- **Job:** the open tub of a freezer box for sample tubes; also used alone as an ice bath for 1 litre.
- **Datum:** bench surface and vertical centre axis.
- **Tube holder:** a removable deck, 124.7 mm square and 2 mm thick, underside at 88 mm. Its rear left corner is cut 9 mm along each side, and it must fit only that way round. Sleeves under it reach 58.1 mm from the centre planes and down to 60 mm.
- **Holding it:** it stays down against a 2 N pull and comes out by hand below 15 N, without tools. It may be pressed with 100 N near an edge.
- **Lid:** rests on the rim at 94 mm. Its band is 128.6 mm square inside at that height, with the same corner cut 10.2 mm along each side, and needs 0.3 mm of play a side.
- **Tubes:** up to 120 mm long, standing on the floor under a ceiling at 127 mm.
- **Environment:** -80 to +121 °C, ice water, ethanol, bleach.
- **Quantity:** 30,000 a year, at a low piece price.

The tub must be watertight, bear 121 °C and hold a deck without loose parts. Injection-moulded polypropylene does all three cheaply at 30,000 a year.

The wall is 2.4 mm thick up to 88 mm and 1.2 mm above. The step is a ledge that carries the deck all round, with 0.8 mm of overlap. One 2 mm wide bead in the middle of each wall overlaps the deck by 0.55 mm, and the wall bows to let it pass. I estimate a 7 N pull, to be tested. A rib under each bead widens the seat by 0.7 mm, because the bowing wall carries the ledge outward. At 0.7 mm high it clears the sleeves.

The beads are the only undercut. They strip off the core with about 0.9 mm of bowing, so the tool needs no slide. Walls have 1 degree of draft.

The rim is 128 mm square with a 10 mm cut corner, which keys both deck and lid. A 1.5 mm standing ring keeps the gate mark off the bench. The floor's top is at 3.9 mm, leaving 3.1 mm over the longest tube.

The model, in CadQuery:

```python
"""Base."""

from math import radians, sqrt, tan
import cadquery as cq

DRAFT = 1
KEY = 10  # cut corner at the rear left, along each side
ROOT_R = 0.3  # at the roots of the ledge and the ring
LEAD_ANGLE = 30  # of the beads' upper ramps
GATE_H = 0.2
BASE_GATE_D = 1.9
RIM = 128  # across the outside of the rim
BASE_H = 94
LIP = 1.2  # wall above the deck's seat
LIP_LEAD = 0.5  # lead-in for the deck
WALL = 2.4  # floor and wall below it; the step is the ledge that carries the deck
CORNER_R = 2.2
WIPE_R = 1.2  # inside corners under the ledge
FOOT, FOOT_H, FOOT_T = 112, 1.5, 1.2  # standing ring under the floor
RIB_T = 1.2  # crest of the rib in the middle of each wall, which widens the seat where the wall can bow
RIB_H, RIB_FLANK, RIB_R = 0.7, 50, 0.8  # low, so that the deck's sleeves pass it
BEAD_W = 2  # one snap bead over each rib, where the wall gives most and so takes up the scatter of the mouldings
BEAD_GRIP, BEAD_LAND, BEAD_PLAY = 0.55, 0.1, 0.1  # overlap with the deck, crest, gap over the deck
LEAD_OUT = 20  # lower ramp of a bead, which also centres the deck
DECK_DOWN = 4  # top of the deck under the rim
DECK_T = 2
DECK_PLAY = 0.35  # a side


def slope(angle):
    return tan(radians(angle))


FLOOR_Z = FOOT_H + WALL
DECK_Z = BASE_H - DECK_DOWN
SEAT_Z = DECK_Z - DECK_T
SEAT = RIM - 2 * (BASE_H - SEAT_Z) * slope(DRAFT)  # outside of the base at the ledge
DECK = SEAT - 2 * (LIP + DECK_PLAY)
CREST = BEAD_PLAY + BEAD_GRIP / slope(LEAD_OUT)  # of a bead, over the deck


def keyed_block(size, z, height, radius, end_radius=0):
    """A square block with the cut corner, size across at z, drafted toward its far end."""
    half, key = size / 2, KEY + (size - RIM) * (1 - sqrt(0.5))
    block = (
        cq.Workplane("XY", origin=(0, 0, z))
        .polyline([(-half, -half), (half, -half), (half, half), (key - half, half), (-half, half - key)])
        .close()
        .extrude(height, taper=DRAFT)
        .edges("not(<Z or >Z)")
        .fillet(radius)
    )
    if end_radius:
        block = block.edges(">Z" if height > 0 else "<Z").fillet(end_radius)
    return block


def base_outside():
    reach = FOOT / 2 + 1  # takes in both roots of the ring, but not the edge of the floor
    return (
        keyed_block(RIM, BASE_H, FOOT_H - BASE_H, CORNER_R, CORNER_R)
        .union(keyed_block(FOOT, FOOT_H, -FOOT_H, 2 * FOOT_T))
        .cut(keyed_block(FOOT - 2 * FOOT_T, 0, FOOT_H, FOOT_T))
        .edges(cq.selectors.BoxSelector(
            (-reach, -reach, FOOT_H - 0.1), (reach, reach, FOOT_H + 0.1), boundingbox=True))
        .fillet(ROOT_R)
        # the gate, well inside the ring's recess
        .union(cq.Workplane("XY", origin=(0, 0, FOOT_H)).circle(BASE_GATE_D / 2).extrude(-GATE_H))
    )


# The rib leans with the drafted wall
inner, side = SEAT / 2 - WALL, WALL + RIB_T / 2
root = RIB_T / 2 + RIB_H / slope(RIB_FLANK)
outline = [
    (inner + LIP, -side), (inner + LIP, side), (inner, side), (inner, root),
    (inner - RIB_H, RIB_T / 2), (inner - RIB_H, -RIB_T / 2), (inner, -root), (inner, -side),
]
section = cq.Face.makeFromWires(cq.Wire.makePolygon([cq.Vector(x, y, SEAT_Z) for x, y in outline], close=True))
section = section.fillet2D(RIB_R, [corner for corner in section.Vertices() if abs(corner.Y) < WALL])
lean = cq.Vector(-slope(DRAFT), 0, -1).normalized()
rib = cq.Workplane(obj=cq.Solid.extrudeLinear(section, lean * (SEAT_Z - FLOOR_Z)))

x, z, back = DECK / 2 - BEAD_GRIP, DECK_Z + CREST, RIM / 2 - LIP
bead = (
    cq.Workplane("XZ")
    .polyline([(x, z + BEAD_LAND), (x, z), (back, z - (back - x) / slope(LEAD_OUT)),
               (back, z + BEAD_LAND + (back - x) / slope(LEAD_ANGLE))])
    .close()
    .extrude(BEAD_W / 2, both=True)
)

base = base_outside().cut(keyed_block(RIM - 2 * LIP, BASE_H, SEAT_Z - BASE_H, CORNER_R - LIP, ROOT_R))
mouth = base.faces(">Z").val().innerWires()[0]
base = base.newObject(mouth.Edges()).chamfer(LIP_LEAD)
base = base.cut(keyed_block(SEAT - 2 * WALL, SEAT_Z, FLOOR_Z - SEAT_Z, WIPE_R, WIPE_R))
for angle in (0, 90, 180, 270):
    for part in (rib, bead):
        base = base.union(part.rotate((0, 0, 0), (0, 0, 1), angle))

result = base
```
